- Left side beam of a rail cart's welded frame. Datum: where its centre line crosses the front beam's.
- Front and rear beams meet it at right angles at 0 and 3,460 mm; both are 60 mm wide and 100 mm deep.
- Cross beams join its inner face at 360, 650, 1,730, 2,810 and 3,100 mm, undersides level.
- Load: up to 2 kN down at 650 and at 2,810 mm. The wheels support the frame at 180 and 3,280 mm.
- Two 50 mm square uprights stand on top at 606 and 2,854 mm.
- A light towing arm bolts to the outer face with two M8 screws, at 2,055 and 2,125 mm, 12 mm above mid-height, reached only from outside.
- Humid air, splashes.
- Quantity: 10 a year.

Between wheel support and load the lever is 470 mm, so the beam sees 2 kN × 0.47 m = 0.94 kN m. A 60 × 100 × 4 mm S235 tube has about 31,000 mm³, which gives 30 MPa. It also matches the depth of the end beams.

Both ends are sawn at 45°, 3,460 mm apart on the centre line, so the frame's corners close without caps. Sawing stock tube needs no tooling.

The towing arm's screws can't have nuts behind them, and a 4 mm wall is too thin to tap for M8. The outer wall therefore has two 11 mm countersunk holes for rivet nuts. One 8 mm hole in the underside drains the tube. Holes are drilled after the frame is welded, and it is then painted.

The part in build123d (millimetres):

```python
"""Left member, centred on the origin, with z up.

x runs toward the front beam, whose centre line crosses at x = 1730; the outer face looks to -y.
MID, END_Y and COLLECTOR_Y count rearward from a point 330 ahead of that crossing.
"""

import math
from collections import namedtuple
from build123d import *

DOWN = (0, 0, -1)
FRONT = (0, -1, 0)
SIDES = (-1, 1)
ON = (Align.CENTER, Align.CENTER, Align.MIN)
CUT = Mode.SUBTRACT
Tube = namedtuple("Tube", "w h wall r")
Drill = namedtuple("Drill", "at along d depth kind", defaults=["plain"])  # kind: plain, tap, blind tap, ream, or nut for a rivet nut
RivetNut = namedtuple("RivetNut", "hole head length thread")  # length: once it is set
RIVET_NUTS = {5: RivetNut(7, 9, 11.5, 7.5), 8: RivetNut(11, 13, 14.5, 10.5)}  # countersunk, for walls too thin to tap
MID = 2060  # the cart's middle; its rear end repeats the front
FRAME_TUBE = Tube(60, 100, 4, 6)
END_Y = 330
COLLECTOR_Y = 2420
COLLECTOR_BOLTS = 35


def peg(at, along, d, length, mode=Mode.ADD):
    """A cylinder that starts at a point."""
    with Locations(Plane(at, z_dir=along).location):
        Cylinder(d / 2, length, align=ON, mode=mode)


def drill(holes):
    for hole in holes:
        if hole.kind == "nut":
            size = RIVET_NUTS[hole.d]
            peg(hole.at, hole.along, size.hole, hole.depth, CUT)
            with Locations(Plane(hole.at, z_dir=hole.along).location):
                Cone(size.head / 2, size.hole / 2, (size.head - size.hole) / 2, align=ON, mode=CUT)
        else:
            peg(hole.at, hole.along, hole.d, hole.depth, CUT)


def wall_hole(tube, x, side, d, kind="nut", across=0):
    """A hole through one wall of a tube that lies along x; side is the way that this wall faces."""
    at = (x, across, side[2] * tube.h / 2) if side[2] else (x, side[1] * tube.w / 2, across)
    return Drill(at, tuple(-v for v in side), d, tube.wall + 1, kind)


MITRED = (45, -45)
DRAIN = [wall_hole(FRAME_TUBE, -100, DOWN, 8, "plain")]
SIDE_LENGTH = 2 * (MID - END_Y)
COLLECTOR_BOLT_UP = 12  # above the member's middle
LEFT_MEMBER_HOLES = DRAIN + [wall_hole(FRAME_TUBE, MID - COLLECTOR_Y + s * COLLECTOR_BOLTS, FRONT, 8, across=COLLECTOR_BOLT_UP) for s in SIDES]
tube = FRAME_TUBE
length = SIDE_LENGTH
holes = LEFT_MEMBER_HOLES
mitres = MITRED

with BuildPart() as part:
    with BuildSketch(Plane.YZ):
        RectangleRounded(tube.w, tube.h, tube.r)
        RectangleRounded(tube.w - 2 * tube.wall, tube.h - 2 * tube.wall, tube.r - tube.wall, mode=CUT)
    extrude(amount=length / 2 + tube.w, both=True)
    for end, mitre in zip(SIDES, mitres):
        split(bisect_by=Plane((end * length / 2, 0, 0), z_dir=(-end, end * math.tan(math.radians(mitre)), 0)))
    drill(holes)

result = part.part
```
